Partway up a glider's antenna, a metal mast ends and a wider tube that radio waves can pass begins. Design the piece that joins them.

- Mast: aluminium tube, 31.75 mm outside, 28.55 mm inside.
- Radome: laminate tube, 44 mm outside, 41 mm inside.
- Both ends are sawn, and both tubes must end at a definite place so that the antenna's length comes out right.
- A 3 mm coaxial cable runs through the middle, and sea water must drain past it.
- Waves bend the antenna; at this joint allow 105 N m.
- Nothing may stand out beyond the radome.
- The joint is never opened. It lives in sea water and sun, down to 1,000 m, flooded, so without a pressure difference.

Build rate: 30 a year.

Both tubes are plain and sawn, so the collar supplies the fits and the stops. It is turned from laminate tube and bonded to both. Being an insulator, it sets up no corrosion against the aluminium mast.

The mast goes 40 mm into a 32 mm bore and meets a shoulder. The radome slides 40 mm over a 40.8 mm spigot and meets a lip 3 mm wide. The two overlaps lie one inside the other, so the joint is 43 mm long instead of twice that. Radial gaps of 0.13 and 0.1 mm leave room for adhesive.

Taken alone, the wall between 32 and 40.8 mm has a section modulus of 4,145 mm³, so 105 N m bends it to 25 MPa, which laminate stands.

The inner shoulder leaves a 28 mm opening, nearly the mast's own bore, for cable and draining water. The lip is 44 mm across, flush with the radome, with a 1 mm chamfer toward the mast.

The part in FreeCAD (millimetres):

```python
"""Radome collar."""

import FreeCAD as App
import Part
from FreeCAD import Vector

BREAK = 0.5  # lead-in chamfer

SLEEVE = 40
RADOME_D = 44
RADOME_BORE = 41
COLLAR_LIP = 3

# Half a section about z. Points are (r, z), rising in z
outside = [
    (RADOME_D / 2 - 1, 0),
    (RADOME_D / 2, 1),
    (RADOME_D / 2, COLLAR_LIP),
    (RADOME_BORE / 2 - 0.1, COLLAR_LIP),
    (RADOME_BORE / 2 - 0.1, SLEEVE + COLLAR_LIP - BREAK),
    (RADOME_BORE / 2 - 0.6, SLEEVE + COLLAR_LIP),
]
inside = [
    (16 + BREAK, 0),
    (16, BREAK),
    (16, SLEEVE),
    (14, SLEEVE),
    (14, SLEEVE + COLLAR_LIP),
]

points = [Vector(r, 0, z) for r, z in outside + inside[::-1]]
half_section = Part.Face(Part.makePolygon(points + points[:1]))

result = half_section.revolve(Vector(0, 0, 0), Vector(0, 0, 1), 360)
Part.show(result)
```
